- Job: the floor of a desktop robot arm's base. It ties the arm to the bench and carries the controller.
- Datum: the arm's turning axis; x to the right, y to the rear.
- Bench: M5 bolts on a 122 mm square, each through a rubber foot 16 mm across under the plate.
- Above: eight M3 posts on a 74 mm radius, the first at 22.5° from x, then every 45°. Their screws come from below.
- Controller: four M3 standoffs at x ±36, y −14 and 58.
- A 3.5 mm lead leaves along x and must be tied down at (75, 44.5).
- Load: 6.0 N m of tilt when the arm jams.
- Room: a 230 mm square on the bench. Dry classroom.
- 200 a year.

This is a flat plate with holes, so I rout it from 5 mm ABS sheet, with no tooling. It must not go on a laser: ABS melts and burns there, and gives off hydrogen cyanide.

The tilt is worst along a diagonal, where one bench bolt takes 6.0 / 0.173 = 35 N. A bolt stands 18 mm outside the line between its two nearest posts, so it bends the plate with 0.63 N m. If only 30 mm of width works, that is 630 / 125 = 5 MPa, which is little for ABS.

The outline is an octagon, 103 mm to its corners, with a post behind each corner. Its flats lie 95 mm out, and the feet reach 94 mm, so they stay covered. Some 6 mm of plate remains outside each bench hole.

Post and standoff holes are 3.6 mm, with play for M3. Bench holes are 5.5 mm. Two short slots, one on each side of the lead, take a cable tie.

The part in CadQuery (millimetres):

```python
"""Bottom plate."""

import math
import cadquery as cq

THICK = 5
WIDE = 3.6  # M3 clearance in thick plastic
BOTTOM_RADIUS = 103
CORNER = 2
BENCH_SQUARE, BENCH_HOLE = 122, 5.5  # M5 bench bolts
TIE_SLOT = (6, 3.6)
SERIAL_TIE_X = 75
SERIAL_LEAD = 3.5
LOWER_CIRCLE = 74
BOARD_SQUARE = 72
BOARD_PLACE, BOARD_MIDDLE = (9.5, 12.5), (-9.5, 9.5)  # the board's origin in the base, and the board's middle from that origin
SERIAL_AT = (26, 32)
TIES = {  # the width and thickness of what each tie goes round, and the height of the leads on it
    "Serial tie": (4, THICK, SERIAL_LEAD)}


def ring(radius, count, start=0):
    return [(radius * math.cos(a), radius * math.sin(a)) for a in (math.radians(start + 360 * k / count) for k in range(count))]


def corners(x, y):
    return [(i * x / 2, j * y / 2) for i in (-1, 1) for j in (-1, 1)]


def shifted(points, by):
    return [(x + by[0], y + by[1]) for x, y in points]


def tie_slots(name, place):
    """For a tie round a lead that runs along x."""
    width, thick, _ = TIES[name]
    return (
        cq.Workplane("XY", origin=(place[0], place[1], 0))
        .rarray(1, width + TIE_SLOT[1], 1, 2)
        .slot2D(*TIE_SLOT)
        .extrude(thick)
    )


def octagon(radius):
    return cq.Workplane("XY").polyline(ring(radius, 8, 22.5)).close().extrude(THICK).edges("|Z").fillet(CORNER)


LOWER_AT = ring(LOWER_CIRCLE, 8, 22.5)
BOARD_AT = shifted(corners(BOARD_SQUARE, BOARD_SQUARE), BOARD_MIDDLE)
STANDOFF_AT = shifted(BOARD_AT, BOARD_PLACE)
BENCH_AT = corners(BENCH_SQUARE, BENCH_SQUARE)
SERIAL_TIE_AT = (SERIAL_TIE_X, BOARD_PLACE[1] + SERIAL_AT[1])

plate = (
    octagon(BOTTOM_RADIUS)
    .faces(">Z").workplane(origin=(0, 0, 0))
    .pushPoints(LOWER_AT + STANDOFF_AT).hole(WIDE)
    .pushPoints(BENCH_AT).hole(BENCH_HOLE)
    .cut(tie_slots("Serial tie", SERIAL_TIE_AT))
)

result = plate
```
